Where a thigh strap is clamped to its upright, a metal plate lies on the side toward the skin. Design the lining that covers it. The plate is 18 mm wide, 26 high and 2.5 thick, with flush screws, centred 72 mm above the knee axis on the inner side of the thigh. The strap's inside face there is flat for 16 mm and then curves round the leg on a 52.5 mm radius. Its upper edge slopes: 93 mm above the knee at the plate, down to about 91 mm some 35 mm round, to front and back alike. The lining should not stick out above the strap. Strap tension can reach 100 N. It is worn over trousers for an hour or so and has to follow the leg. Five a year.

The wearer must not feel the plate's edges. A 6 mm foam lining is more than twice the plate's 2.5 mm, but only a firm foam stays over the metal when the strap is pulled tight. At 100 N the strap, which turns by 31° on each side within the pad, presses it with 2 x 100 x sin 31° = 103 N on about 63 x 33 mm, or 50 kPa. Soft upholstery foam goes nearly flat at that. So the sheet must be closed-cell polyethylene or EVA foam of 30 to 50 kg/m³: it gives by about a quarter, 1.5 mm, which leaves 6 - 1.5 - 2.5 = 2 mm over the plate. It is cut flat from sheet, laid round the curve and stuck to the strap; foam this thin takes the bend by itself and needs no moulding.

The pad is 33 mm high, from 56 to 89 mm above the knee. That covers the plate with 3 mm to spare below and 4 above, and its top edge stays under the strap's sloping edge out to the pad's ends. Round the leg it runs about 66 mm on the inside, far past the 18 mm plate, so the step from metal to cloth is bridged where the strap starts to curve and would otherwise press the plate's side edges in.

The part in FreeCAD (millimetres):

```python
"""Strap pad. Lines the thigh's cross strap over its plate."""

import math
import FreeCAD as App
import Part
from FreeCAD import Vector

INNER_THIGH_X = -71
LINING = 6
WRAP = 2.5
THIGH_WRAP = dict(inner=INNER_THIGH_X + 2 * WRAP, depth=58, radius=50)
STRAP_PAD = ((-80, -56), (56, 89))


def cuff(x, z, thickness, inner, depth, radius, layer=0):
    """Cloth laid round the inner side of a last, and cut square to its surface where it reaches x[1]; layer: what lies between it and the last."""
    near = radius + layer
    far = near + thickness
    corner_x = inner + radius
    corner_y = depth - radius
    sweep = math.acos((corner_x - x[1]) / near)

    def point(r, angle, side):
        return Vector(corner_x - r * math.cos(angle), side * (corner_y + r * math.sin(angle)), z[0])

    def arc(r, side):
        return Part.Arc(point(r, 0, side), point(r, sweep / 2, side), point(r, sweep, side)).toShape()

    def line(start, end):
        return Part.LineSegment(start, end).toShape()

    edges = [
        line(point(near, 0, -1), point(near, 0, 1)),
        arc(near, 1),
        line(point(near, sweep, 1), point(far, sweep, 1)),
        arc(far, 1),
        line(point(far, 0, 1), point(far, 0, -1)),
        arc(far, -1),
        line(point(far, sweep, -1), point(near, sweep, -1)),
        arc(near, -1),
    ]
    profile = Part.Face(Part.Wire(edges))
    return profile.extrude(Vector(0, 0, z[1] - z[0]))


pad = cuff(*STRAP_PAD, LINING, layer=WRAP - LINING, **THIGH_WRAP)

result = pad
Part.show(result)
```
